A toy quadcopter needs a beetle-shaped cover for its electronics that a parent can take off by hand. 100,000 are made a year. Positions are from the floor under the centre, z up, nose toward −y.

- It is held by the four arms: 3 mm square tubes at z = 33, running out at 45° to the nose. It goes on from above.
- Two 3 mm lamps are its eyes, at x = ±15.9, y = −38.4, z = 37.7. They look forward, 14° outward and 11° up.
- The battery slides in from behind below the cover, with its top at z = 27.3.
- Motor leads inside bulge to x = ±24.6 near y = ±8, z = 41.
- Propellers sweep 140 mm circles about x, y = ±80, above z = 53.
- Every gram shortens the flight. It must spring back after crashes.

PVC sheet, vacuum formed to a wall that averages 0.35 mm. The shell has about 1.7 times the area of its outline, so the sheet starts at about 0.6 mm; one of 0.35 mm would thin to about 0.2 mm. A moulded ABS shell of 1 mm would weigh 2.2 times as much.

The rim lies at z = 28.5, so the battery passes 1.2 mm below it. The body is a long teardrop, 61 mm wide over its skirts, with a raised cockpit, a crease behind each eye and a pointed tail. Each lamp sits in a scooped recess with a 3.1 mm hole.

It snaps over the arms by four keyholes. The upper hole is 4.2 mm, round a tube that measures 4.0 mm over its corners. The mouth is 5 mm, 3.6 mm lower, and opens through the rim. It is set 0.6 mm away from the flank, so only the flank's side catches under the tube, by 0.4 mm. That side is the springy skirt, and spreading it frees the cover. The holding force needs a test. There is also a 1 mm pinhole in the cockpit.

CAD program (FreeCAD, mm):

```python
"""Canopy."""

import math
import FreeCAD as App
import Part
from FreeCAD import Vector

ARMS = {"front right": 225, "front left": 315, "rear left": 45, "rear right": 135}
BOOM_Z = 33
CANOPY_WALL, CANOPY_RIM, CANOPY_BASE = 0.35, 28.5, 24
CANOPY_ROWS = ((-54.5, 2, 2, 2.5, 3, 0), (-52, 7, 7, 7.5, 9.5, 0), (-47, 14, 12.5, 12.5, 16.5, 0), (-40, 20.5, 19, 16.5, 21.5, 0.3),
               (-30, 25, 24.5, 19, 25.5, 0.8), (-15, 27, 28, 20, 29.5, 0.8), (0, 27.5, 28.5, 20, 31.5, 0.6),
               (15, 26, 27.5, 20, 30, 0.4), (30, 21, 22.5, 18, 26, 0), (45, 15, 16.5, 14, 20.5, 0),
               (60, 10, 10.5, 8, 14.5, 0), (70, 4.5, 7, 4, 11.5, 0), (82, 1.2, 4, 1.3, 9.5, 0))
CANOPY_FULLNESS, CANOPY_BLEND = (3.5, 2), 60
CREASE_X, CREASE_W = 13, 2.2  # it runs back from the inner corner of each eye
SKIRT_ROWS = ((-39, 18, 7), (-34, 24, 11.5), (-28, 27.5, 15), (-15, 30, 19), (0, 30.5, 20.5), (15, 29, 18.5), (30, 24, 13), (45, 17, 9), (57, 8, 6))
SKIRT_FULLNESS, SKIRT_LEAN = 5, 2
COCKPIT_ROWS = ((-47.9, 2, 38), (-47.4, 3, 41), (-45.3, 5.5, 44.2), (-41, 8.5, 47.5), (-36, 10, 49.7), (-27, 11.5, 52.3), (-15, 11, 54.7), (-7, 9, 55.8), (0, 5, 55.8), (5, 3, 54.4))  # y, radius, top
VENT_D, VENT_Y, VENT_Z = 1, -17, 54  # the pinhole in the cockpit
STING_Y, STING_RAKE = 73, 26
EYE = (15.9, -38.4, 37.7)
EYE_YAW, EYE_TILT = 14, 11
EYE_EDGE = ((-6, 10), (-4, 0), (-1.4, -4), (5, -5.6), (14, -6.2))  # the recess's inner and lower edge, about the lamp
LAMP_HOLE = 3.1
KEYHOLE_D = 4.2
MOUTH_D, MOUTH_ASIDE, MOUTH_Z = 5, 0.6, 29.4
KEYHOLE_FROM, KEYHOLE_TO = 30, 42  # along a boom


def tan(degrees):
    return math.tan(math.radians(degrees))


def polar(r, radians):
    return r * math.cos(radians), r * math.sin(radians)


def frame(origin, x_dir, z_dir):
    """The placement that takes the x and z axes to the given directions."""
    return App.Placement(origin, App.Rotation(x_dir, z_dir.cross(x_dir), z_dir, "ZXY"))


def eased(rows, count):
    """Rows at even steps, on curves that pass through the given ones and never overshoot them."""
    steps = [math.hypot(b[0] - a[0], max(abs(v - u) for u, v in zip(a[1:], b[1:]))) for a, b in zip(rows, rows[1:])]
    rates = [[(v - u) / h for u, v in zip(a, b)] for a, b, h in zip(rows, rows[1:], steps)]
    slopes = [rates[0], *([2 * p * q / (p + q) if p * q > 0 else 0 for p, q in zip(a, b)] for a, b in zip(rates, rates[1:])), rates[-1]]
    out = []
    for i in range(count):
        s, k = i * sum(steps) / (count - 1), 0
        while k < len(steps) - 1 and s > steps[k]:
            s, k = s - steps[k], k + 1
        t, h = s / steps[k], steps[k]
        out.append([(1 + 2 * t) * (1 - t) ** 2 * a + t * (1 - t) ** 2 * h * p + t * t * (3 - 2 * t) * b + t * t * (t - 1) * h * q
                    for a, b, p, q in zip(rows[k], rows[k + 1], slopes[k], slopes[k + 1])])
    return out


def arch(points):
    curve = Part.BSplineCurve()
    curve.interpolate(Points=points, Parameters=[float(k) for k in range(len(points))])
    return Part.Wire([curve.toShape(), Part.makeLine(points[-1], points[0])])


def canopy_section(y, sizes, crease, inset, spans=48):
    """The outline across the canopy: shoulders and crown, blended into one arch, with a crease at each side of the crown."""
    lobes = [(w - inset, h - inset, n) for w, h, n in zip(sizes[::2], sizes[1::2], CANOPY_FULLNESS)]
    points = []
    for k in range(spans + 1):
        c, s = polar(1, k * math.pi / spans)
        r = sum((abs(c / w) ** n + abs(s / h) ** n) ** (-CANOPY_BLEND / n) for w, h, n in lobes) ** (1 / CANOPY_BLEND)
        points.append(Vector(r * c, y, CANOPY_BASE + r * s - crease * s * math.exp(-((abs(r * c) - CREASE_X) / CREASE_W) ** 2)))
    return arch(points)


def skirt_section(y, width, height, spans=24):
    """The outline across the skirt: nearly square, with sides that lean in. Its foot lies a little under the canopy's."""
    points = []
    for k in range(spans + 1):
        c, s = polar(1, k * math.pi / spans)
        r = (abs(c) ** SKIRT_FULLNESS + abs(s) ** SKIRT_FULLNESS) ** (-1 / SKIRT_FULLNESS)
        rise = r * s * (height + 1)
        points.append(Vector(r * c * (width - rise * tan(SKIRT_LEAN)), y, CANOPY_BASE - 1 + rise))
    return arch(points)


def cockpit_section(y, r, top, inset):
    """The circle across the cockpit; it starts at its lowest point."""
    circle = Part.makeCircle(r - inset)
    circle.Placement = frame(Vector(0, y + inset / 2, top - r), Vector(0, 0, -1), Vector(0, 1, 0))
    return Part.Wire([circle])


def eye_plane(side):
    """The back of an eye's recess: z points out along the lamp, x toward the drone's left."""
    x, y, z = EYE
    out = Vector(side * tan(EYE_YAW), -1, tan(EYE_TILT))
    return frame(Vector(side * x, y, z), Vector(1, side * tan(EYE_YAW), 0), out)


def eye_recess(side, inset):
    """The scoop in which an eye sits; it opens forward and inward. With inset, it is that much larger."""
    edge = [Vector(a, b, 0) for a, b in EYE_EDGE]
    along = [(edge[min(k + 1, len(edge) - 1)] - edge[max(k - 1, 0)]).normalize() for k in range(len(edge))]
    edge = [Vector(side * (p.x + inset * t.y), p.y - inset * t.x, 0) for p, t in zip(edge, along)]
    back, way = eye_plane(side), Vector(-side * tan(EYE_YAW), -1, -tan(EYE_TILT / 2)).normalize()
    out = back.Rotation.multVec(Vector(0, 0, 1))
    curve = Part.BSplineCurve()
    curve.interpolate(Points=edge)
    sides = Part.makePolygon([edge[-1], Vector(edge[-1].x, edge[0].y, 0), edge[0]])
    face = Part.Face(Part.Wire([curve.toShape(), *sides.Edges]))
    face.Placement = App.Placement(back.Base - way * (inset / way.dot(out)), back.Rotation)
    return face.extrude(way * 20)


def loft(sections):
    return Part.makeLoft(sections, True, False, False, 8)


def canopy_body(inset=0.0):
    """The canopy as a solid that reaches below its rim; with inset, the room inside it."""
    nose, tail = CANOPY_ROWS[0][0], CANOPY_ROWS[-1][0]
    drawn_in = lambda y: y + inset * (nose + tail - 2 * y) / (tail - nose)
    body = loft([canopy_section(drawn_in(y), sizes, crease, inset) for y, *sizes, crease in eased(CANOPY_ROWS, 30)])
    body = body.fuse(loft([skirt_section(y, width - inset, height - inset) for y, width, height in eased(SKIRT_ROWS, 16)]))
    body = body.fuse(loft([cockpit_section(y, r, top, inset) for y, r, top in eased(COCKPIT_ROWS, 24)]))
    for side in (1, -1):
        body = body.cut(eye_recess(side, inset))
    return body


def keyhole(angle):
    """The two holes that overlap in a keyhole, seen along its boom: how far to the left, how high, and the diameter."""
    return (0, BOOM_Z, KEYHOLE_D), (-flank(angle) * MOUTH_ASIDE, MOUTH_Z, MOUTH_D)


def below_rim():
    """All that lies under the canopy's rim."""
    front, rear, side, bottom = -60, 90, 40, CANOPY_BASE - 5
    outline = [(front, bottom), (front, CANOPY_RIM), (STING_Y, CANOPY_RIM),
               (rear, CANOPY_RIM + (rear - STING_Y) * tan(STING_RAKE)),  # the rim rises to the point of the sting
               (rear, bottom), (front, bottom)]
    face = Part.Face(Part.makePolygon([Vector(-side, y, z) for y, z in outline]))
    return face.extrude(Vector(2 * side, 0, 0))


def make_canopy():
    canopy = canopy_body().cut(below_rim())
    canopy = canopy.cut(canopy_body(CANOPY_WALL))
    for side in (1, -1):
        lamp = Part.makeCylinder(LAMP_HOLE / 2, 4 * CANOPY_WALL)
        lamp.Placement = eye_plane(side) * App.Placement(Vector(0, 0, -2 * CANOPY_WALL), App.Rotation())
        canopy = canopy.cut(lamp)
    canopy = canopy.cut(Part.makeCylinder(VENT_D / 2, 4 * VENT_D, Vector(0, VENT_Y, VENT_Z - 2 * VENT_D)))
    for angle in ARMS.values():  # keyholes that snap over the booms
        c, s = polar(1, math.radians(angle))
        boom, left = Vector(c, s, 0), Vector(-s, c, 0)
        for y, z, d in keyhole(angle):
            hole = Part.makeCylinder(d / 2, KEYHOLE_TO - KEYHOLE_FROM)
            # the seam points down, where the keyhole is open
            hole.Placement = frame(boom * KEYHOLE_FROM + left * y + Vector(0, 0, z), Vector(0, 0, -1), boom)
            canopy = canopy.cut(hole)
    return canopy


def flank(angle):
    """The side of a boom, seen along it, that looks toward the drone's flank: 1 is left."""
    return -round(math.sin(math.radians(2 * angle)))


result = make_canopy()
Part.show(result)
```
